One of two jaws of a gripper that lifts three fruit crates in a row.

- Datum: middle of the row, at the top of the crates' rims; heights count upward. The crates are 250 high, and the row is 1,092 long.
- The jaw's inner face lies 11 mm outside the rims when shut.
- It hangs on the outer face of a beam, from +32 to +47. Two M6 threads for each claw at +39.5, 21 mm either side of the claw's middle.
- A frame member passes above, underside at +77.
- Six claws on the inner face, at ±91.25, ±273.75 and ±456.25, from +12 to -58. Each has M6 threads 21 mm either side of its middle, at -2 and -46.
- The jaw must steady swinging crates well down their sides, but stay off the layer beneath.
- Loads: 110 kg of crates, half of it on each jaw, and 2.1 kN outward in hard braking.
- Touches food crates; washed daily.
- 1,200 a year.

Contact with food crates and daily washing lead to stainless 304. A flat sheet, laser-cut and passivated, has no folds to hold dirt.

It is 1,076 long and 280 deep, from +74 to -206. That leaves 3 mm under the frame member and keeps the lower edge 44 mm above the crates' base, clear of the layer below.

Thickness comes from braking. The rims push the plate outward, away from the beam, about 56 mm below the beam's screws. The push comes in through the six claws, each 64 wide and straight under its own two screws, so only these strips are counted, less the twelve holes: the stress is 2,100 x 56 / ((6 x 64 - 12 x 6.6) x 4² / 6) = 145 MPa in 4 mm sheet, about 70% of the yield strength of 304. The plate is stiff enough to keep the claws under the rims.

Eleven slots, 32 wide, take 1.1 kg out of the lower half, which only steadies the crates. They alternate between 110 and 90 high. The short ones lie under the claws and leave 37 mm of metal below the claws' lower screws. Slots and outer corners are rounded to 8 and 10.

The model, in build123d:

```python
"""Jaw plate. x runs along the row, and y points up from the robot's tool flange: the brief's datum lies at y = -262."""

from math import radians, tan
from typing import NamedTuple
from build123d import *

CLEAR = {3: 3.4, 4: 4.5, 5: 5.5, 6: 6.6, 8: 9, 10: 11, 12: 13.5, 16: 17.5, 24: 26}
DRILL_POINT = 118
LEAD_IN = 0.6
CENTRE = ((0, 0),)


class Seat(NamedTuple):
    """A round face or bore. The plane is its floor, and metal is taken from depth above it."""
    plane: Plane
    d: float
    depth: float
    inner: float = 0
    mouth: float = 0  # a bore that fits: the height of its chamfered mouth
    spots: list = CENTRE


class Pad(NamedTuple):
    """An oblong face. The plane is its floor, and metal is taken from depth above it."""
    plane: Plane
    length: float
    width: float
    depth: float
    spots: list = CENTRE
    corner: float = 10


CRATES, CRATE_PITCH = 3, 365
SPACER_HEIGHT = 85
MOUNT_THICKNESS = 20
SECTION_HEIGHT = 80
FRAME_TOP = -SPACER_HEIGHT - MOUNT_THICKNESS
FRAME_BOTTOM = FRAME_TOP - SECTION_HEIGHT
GUIDE_HEIGHT = 30
JAW_LENGTH = 1076
JAW_TOP = -188
JAW_BOTTOM = -468
JAW_SHEET = 4
JAW_SLOTS, JAW_SLOT_WIDTH, JAW_SLOT_BOTTOM, JAW_SLOT_TOPS = 11, 32, -438, (-328, -348)
CLAW_X = [(k - 2.5) * CRATE_PITCH / 2 for k in range(2 * CRATES)]
CLAW_SPOTS = [(x, z) for x in (-21, 21) for z in (-264, -308)]
BEAM_THICKNESS = 15
BEAM_TOP = FRAME_BOTTOM - GUIDE_HEIGHT
BEAM_SPOTS = [(x + u, BEAM_TOP - BEAM_THICKNESS / 2) for x in CLAW_X for u, _ in CLAW_SPOTS[::2]]


def outline(points):
    """A polygon. A third number on a point rounds that corner."""
    with BuildSketch() as sketch:
        Polygon(*[p[:2] for p in points], align=None)
        for x, y, radius in (p for p in points if len(p) > 2):
            fillet(sketch.vertices().sort_by_distance((x, y))[0], radius)
    return sketch.sketch


def oblong(length, width, radius=0, spots=CENTRE):
    with BuildSketch() as sketch, Locations(*spots):
        RectangleRounded(length, width, radius) if radius else Rectangle(length, width)
    return sketch.sketch


def turn(points, plane=Plane.XY, mode=Mode.ADD):
    """Revolves a profile of (radius, z) about the plane's normal."""
    revolve(Plane(plane.origin, plane.x_dir, -plane.y_dir) * outline(points), Axis(plane.origin, plane.z_dir), mode=mode)


def hole_profile(h):
    core, bottom = h.core / 2, h.core_depth + h.through
    points = [(0, 0.5), (h.sink[0] / 2, 0.5), (h.sink[0] / 2, -h.sink[1]), (h.d / 2, -h.sink[1])] if h.sink[0] else [(0, 0.5), (h.d / 2, 0.5)]
    if h.through:
        return points + [(h.d / 2, -bottom), (0, -bottom)]
    if bottom > h.depth:
        points += [(h.d / 2, -h.depth), (core, -h.depth)]
    return points + [(core, -bottom), (0, -bottom - core / tan(radians(DRILL_POINT / 2)))]


def seat_profile(s):
    a, b, top = s.inner / 2, s.d / 2, s.depth + 0.5
    wall = [(b, s.mouth - LEAD_IN), (b + LEAD_IN, s.mouth), (b + LEAD_IN, top)] if s.mouth else [(b, top)]
    return [(a, 0), (b, 0), *wall, (a, top)]


def cutter(cut):
    """What one hole, seat or pad takes away, about its own origin."""
    with BuildPart() as part:
        if isinstance(cut, Pad):
            extrude(oblong(cut.length, cut.width, cut.corner), cut.depth + 0.5)
        else:
            turn(seat_profile(cut) if isinstance(cut, Seat) else hole_profile(cut))
    return part.part


def machine(*cuts):
    for cut in cuts:
        tool = cutter(cut)
        with Locations(*[cut.plane.location * Pos(x, y) for x, y in cut.spots]):
            add(tool, mode=Mode.SUBTRACT)


def plate(blank, thickness, *cuts):
    with BuildPart() as part:
        extrude(blank, thickness)
        machine(*cuts)
    return part.part


def jaw_blank():
    """Tall and short slots take turns, and a claw sits over each short one."""
    with BuildSketch() as sketch:
        with Locations((0, (JAW_TOP + JAW_BOTTOM) / 2)):
            RectangleRounded(JAW_LENGTH, JAW_TOP - JAW_BOTTOM, 10)
        for k in range(-(JAW_SLOTS // 2), JAW_SLOTS // 2 + 1):
            top = JAW_SLOT_TOPS[k % 2]
            with Locations((k * CRATE_PITCH / 4, (top + JAW_SLOT_BOTTOM) / 2)):
                RectangleRounded(JAW_SLOT_WIDTH, top - JAW_SLOT_BOTTOM, 8, mode=Mode.SUBTRACT)
        with Locations(*BEAM_SPOTS, *[(x + u, z) for x in CLAW_X for u, z in CLAW_SPOTS]):
            Circle(CLEAR[6] / 2, mode=Mode.SUBTRACT)
    return sketch.sketch


result = plate(jaw_blank(), JAW_SHEET)
```
